Needed 2,000 times a year: the stiff core of a prosthetic hand's ring finger, which turns on a 7.96 mm plastic hub at the origin (x toward the thumb, y toward the tips) and is riveted through 8 mm spacers to the little finger at 11.3 and 22.8 mm from the origin, both at 75° from x. A steel stud of 4 mm, 15 mm from the origin, lets it yield 11° between 51.5° and 62.5°, then holds both fingers against 50 N on each, 22 mm to the side; a light spring leg presses on the back edge about 13 mm out. Over it goes a soft sleeve whose outline runs from mouth (0, 31)–(13.5, 29) by (24, 57)–(28, 49) to tip (45.5, 63)–(42.5, 52), and which needs 1.5 mm of wall, 2.3 at the tip.

All features lie in one plane, so the core is a flat blade, laser cut from 4 mm 7075-T6 and anodised, with only the holes finished afterwards.

The outline follows the sleeve's less its wall. It is 10 mm deep at the mouth, under 6 at the bend and nearly 8 at the tip, and that wider tip helps to keep the sleeve on.

The stud runs in an arc slot 4.2 mm wide, whose ends set the 11° of yield. The hook load of 100 N × 22 mm / 15 mm ≈ 150 N arrives at a slot end and bears there with 150 / (4 × 4) = 9 MPa. A lobe of 4.3 mm radius keeps 2.2 mm of metal round the end on the thumb's side.

The root is a round of 6.3 mm radius with an 8 mm bore, and its smooth back suits the spring's leg. The rivet holes are 2.6 mm for 2.5 mm rivets.

CAD program (CadQuery, mm):

```python
"""Ring finger."""

import math
import cadquery as cq


def polar(radius, angle, about=(0, 0)):
    return (about[0] + radius * math.cos(math.radians(angle)), about[1] + radius * math.sin(math.radians(angle)))


LEAD_IN = 0.3
CRANK = polar(15, 62.5)  # the stud's axis at rest, from the finger's pivot
CORE_T = 4
ROOT_R = 6.3
SLEEVE_WALL = 1.5
TIP_WALL = 2.3
SLEEVES = {
    "ring": [((0, 31), (13.5, 29)), ((24, 57), (28, 49)), ((45.5, 63), (42.5, 52))],
}
KNUCKLE_HUB_D = 8
RIVET_ANGLE = 75
RIVETS = (11.3, 22.8)
RIVET_HOLE = 2.6
YIELD = 11
STUD_END_D = 4
STUD_SLOT = 4.2
STUD_EYE_R = 4.3


def belt(corners):
    """The outline that a belt takes anticlockwise round corners (x, y) and rounds (x, y, radius); a negative radius is hollow."""
    rounds = [(cq.Vector(c[0], c[1]), c[2] if len(c) > 2 else 0) for c in corners]
    runs = []
    for (a, ra), (b, rb) in zip(rounds, rounds[1:] + rounds[:1]):
        span = b - a
        angle = math.atan2(span.y, span.x) + math.asin((ra - rb) / span.Length)
        out = cq.Vector(math.sin(angle), -math.cos(angle))
        runs.append((a + out * ra, b + out * rb))
    outline = cq.Workplane("XY").moveTo(runs[0][0].x, runs[0][0].y)
    for (_, end), (following, _) in zip(runs, runs[1:] + runs[:1]):
        outline = outline.lineTo(end.x, end.y)
        if (following - end).Length > 1e-6:
            outline = outline.tangentArcPoint((following.x, following.y), relative=False)
    return outline.close()


def blade(digit):
    """The two edges of a digit's core, from the sleeve's mouth to its tip: the sleeve's outline less its wall."""
    stations, edges = [[cq.Vector(*p) for p in station] for station in SLEEVES[digit]], [[], []]
    for side in (0, 1):
        for k, station in enumerate(stations):
            near = [stations[j][side] for j in (k - 1, k + 1) if 0 <= j < len(stations)]
            across = (station[1 - side] - station[side]).normalized()
            lean = min(abs(across.cross((p - station[side]).normalized()).z) for p in near)
            point = station[side] + across * (SLEEVE_WALL / lean)
            if k == len(stations) - 1:
                point = point - (point - edges[side][-1]).normalized() * (TIP_WALL / lean)
            edges[side].append(point)
    return [[(p.x, p.y) for p in edge] for edge in edges]


RIVET_AT = [polar(r, RIVET_ANGLE) for r in RIVETS]
CRANK_L, CRANK_BEARING = math.hypot(*CRANK), math.degrees(math.atan2(CRANK[1], CRANK[0]))
STUD_SLACK = math.degrees((STUD_SLOT - STUD_END_D) / 2 / CRANK_L)
STUD_WAY = (CRANK_BEARING - YIELD + STUD_SLACK, CRANK_BEARING - STUD_SLACK)


def stud_slot():
    start, end = STUD_WAY
    middle, r = (start + end) / 2, STUD_SLOT / 2
    return (
        cq.Workplane("XY")
        .moveTo(*polar(CRANK_L + r, start))
        .threePointArc(polar(CRANK_L + r, middle), polar(CRANK_L + r, end))
        .threePointArc(polar(r, end + 90, polar(CRANK_L, end)), polar(CRANK_L - r, end))
        .threePointArc(polar(CRANK_L - r, middle), polar(CRANK_L - r, start))
        .threePointArc(polar(r, start - 90, polar(CRANK_L, start)), polar(CRANK_L + r, start))
        .close()
    )


digit = "ring"

back, pad = blade(digit)
root = (0, 0, ROOT_R)
stud_eye = (*polar(CRANK_L, STUD_WAY[0]), STUD_EYE_R)
tip_corners = cq.selectors.NearestToPointSelector((*pad[-1], CORE_T / 2)) + cq.selectors.NearestToPointSelector((*back[-1], CORE_T / 2))

core = (
    belt([root, stud_eye] + pad + back[::-1])
    .extrude(CORE_T)
    .edges("|Z")
    .edges(tip_corners)
    .fillet(0.8)
    .cut(stud_slot().extrude(CORE_T))
)

# bores with a lead-in on the side where the shaft enters
core = (
    core.faces(">Z")
    .workplane(origin=(0, 0, CORE_T))
    .cskHole(KNUCKLE_HUB_D, KNUCKLE_HUB_D + 2 * LEAD_IN, 90)
    .faces(">Z")
    .workplane(origin=(0, 0, CORE_T))
    .pushPoints(RIVET_AT)
    .cskHole(RIVET_HOLE, RIVET_HOLE + 2 * LEAD_IN, 90)
)

result = core
```
